- Grips a round steel bar of 28 to 32 mm, together with a second finger opposite. The bar weighs up to 1.1 kg and is carried level.
- Datum: the pivot of the jaw that carries it, jaw hanging straight; x outward, z up.
- Bar: runs parallel to the pivot, centred near z -50.5 and 15.5 mm inward of the pivot.
- Jaw: 9.9 mm wide, outer face at x 4.5, lower end at z -25.5. M4 threads at z -9.5 and -21.5 take screws from outside, 4.5 mm deep. A 3 mm dowel at z -15.5 stands out 3.5 mm.
- Swing: 3° inward to 20° outward. At full opening the two tips must be at least 55 mm apart.
- Housing cheeks, 12 mm apart, end at x 4.5.
- Load: 83 N outward from the bar.
- Fingers must be exchangeable without adjustment. 2,000 a year.

A bar carried level needs support from below, so the finger has a vee notch that holds it by shape. The notch is 19 mm long at 120° and 5.5 mm deep before its root is rounded R5. With the same root, a 90° notch of that length would leave under 5 mm behind it; here over 7 mm remain.

The finger is milled from quenched and tempered 42CrMo4 flat bar, 10 mm wide to pass between the cheeks, and blackened. It needs no heat treatment afterwards.

Its stepped seat bears on the jaw's outer face, and the shoulder on the jaw's end sets the height. A slot 3.05 mm wide and 4 mm long over the dowel sets it sideways only, so the two do not fight.

Counterbores 4 mm deep sink the screw heads. Through the lower one, 2.4 N m on a section modulus of 40 mm³ gives 60 N/mm². The back tapers toward the tip to save mass.

The model, in FreeCAD:

```python
"""Top finger. Origin: the pivot of its jaw."""

import math

import FreeCAD as App
import Part
from FreeCAD import Vector

EDGE = 0.3  # broken edges and the mouths of small holes
M4_CLEAR = 4.5
JAW_T = 4.5
JAW_L = 25.5
FINGER_SCREWS = (9.5, 21.5)
FINGER_W, FINGER_TOP, FINGER_L, FINGER_BACK, FINGER_KNEE, FINGER_TIP_X = 10, 1.5, 60, 14, 38.5, 3
NOSE_X, NOSE_TOP, NOSE_ROOT_R = -5, 36, 3.2
NOTCH_AT, NOTCH_L, NOTCH_ANGLE, NOTCH_R = 50.5, 19, 120, 5
FINGER_EDGE, FINGER_CORNER_R, COUNTERBORE_D, COUNTERBORE_DEPTH = 0.5, 0.7, 8, 4
FINGER_SLOT_W = 3.05
FINGER_SLOT_L = 4
FINGER_SLOT_DEPTH = 4
FINGER_DOWEL = sum(FINGER_SCREWS) / 2
FINGER_END = FINGER_TOP + FINGER_L
NOTCH_X = NOSE_X + NOTCH_L / 2 / math.tan(math.radians(NOTCH_ANGLE / 2))


def chamfered_hole(diameter, depth, width=EDGE, angle=90):
    """A flat-bottomed hole whose mouth is chamfered by the given width."""
    r, drop = diameter / 2, width / math.tan(math.radians(angle / 2))
    section = Part.makePolygon([Vector(0, 0, width), Vector(r + width, 0, width), Vector(r + width, 0, 0), Vector(r, 0, -drop),
                                Vector(r, 0, -depth), Vector(0, 0, -depth), Vector(0, 0, width)])
    return Part.Face(section).revolve(Vector(0, 0, 0), Vector(0, 0, 1), 360)


def rounded_face(corners):
    """A face from (point, radius) corners, each rounded by its radius."""
    arcs = []
    for i, (point, radius) in enumerate(corners):
        before = (corners[i - 1][0] - point).normalize()
        after = (corners[(i + 1) % len(corners)][0] - point).normalize()
        half = before.getAngle(after) / 2
        setback = radius / math.tan(half)
        middle = point + (before + after).normalize() * (radius / math.sin(half) - radius)
        arcs.append((point + before * setback, middle, point + after * setback))
    edges = []
    for i, (start, middle, end) in enumerate(arcs):
        edges.append(Part.LineSegment(arcs[i - 1][2], start).toShape())
        edges.append(Part.Arc(start, middle, end).toShape())
    return Part.Face(Part.Wire(edges))


def finger_outline():
    """The finger before its seat is cut: a nose with a vee notch for round work."""
    corners = [
        (0, -FINGER_TOP, FINGER_CORNER_R),
        (0, -NOSE_TOP, NOSE_ROOT_R),
        (NOSE_X, -NOSE_TOP, FINGER_CORNER_R),
        (NOSE_X, NOTCH_L / 2 - NOTCH_AT, FINGER_CORNER_R),
        (NOTCH_X, -NOTCH_AT, NOTCH_R),
        (NOSE_X, -NOTCH_L / 2 - NOTCH_AT, FINGER_CORNER_R),
        (NOSE_X, -FINGER_END, FINGER_CORNER_R),
        (FINGER_TIP_X, -FINGER_END, FINGER_CORNER_R),
        (FINGER_BACK, -FINGER_KNEE, FINGER_CORNER_R),
        (FINGER_BACK, -FINGER_TOP, FINGER_CORNER_R),
    ]
    return rounded_face([(Vector(x, -FINGER_W / 2, z), r) for x, z, r in corners])


finger = finger_outline().extrude(Vector(0, FINGER_W, 0))
finger = finger.makeChamfer(FINGER_EDGE, [e for e in finger.Edges if abs(abs(e.CenterOfMass.y) - FINGER_W / 2) < 1e-4])

# The seat bears on the jaw's outer face, and its shoulder on the jaw's end.
finger = finger.cut(Part.makeBox(2 * JAW_T, FINGER_W, 2 * JAW_L, Vector(-JAW_T, -FINGER_W / 2, -JAW_L)))

slot_r = FINGER_SLOT_W / 2
low = -FINGER_DOWEL - (FINGER_SLOT_L - FINGER_SLOT_W) / 2
high = -FINGER_DOWEL + (FINGER_SLOT_L - FINGER_SLOT_W) / 2
slot = Part.Wire([
    Part.LineSegment(Vector(JAW_T, slot_r, low), Vector(JAW_T, slot_r, high)).toShape(),
    Part.Arc(Vector(JAW_T, slot_r, high), Vector(JAW_T, 0, high + slot_r), Vector(JAW_T, -slot_r, high)).toShape(),
    Part.LineSegment(Vector(JAW_T, -slot_r, high), Vector(JAW_T, -slot_r, low)).toShape(),
    Part.Arc(Vector(JAW_T, -slot_r, low), Vector(JAW_T, 0, low - slot_r), Vector(JAW_T, slot_r, low)).toShape(),
])
finger = finger.cut(Part.Face(slot).extrude(Vector(FINGER_SLOT_DEPTH, 0, 0)))

for down in FINGER_SCREWS:
    mouth = Vector(FINGER_BACK, 0, -down)
    finger = finger.cut(Part.makeCylinder(M4_CLEAR / 2, FINGER_BACK, mouth, Vector(-1, 0, 0)))
    counterbore = chamfered_hole(COUNTERBORE_D, COUNTERBORE_DEPTH, EDGE / 2)
    counterbore.Placement = App.Placement(mouth, App.Rotation(Vector(0, 1, 0), 90))
    finger = finger.cut(counterbore)

result = finger
Part.show(result)
```
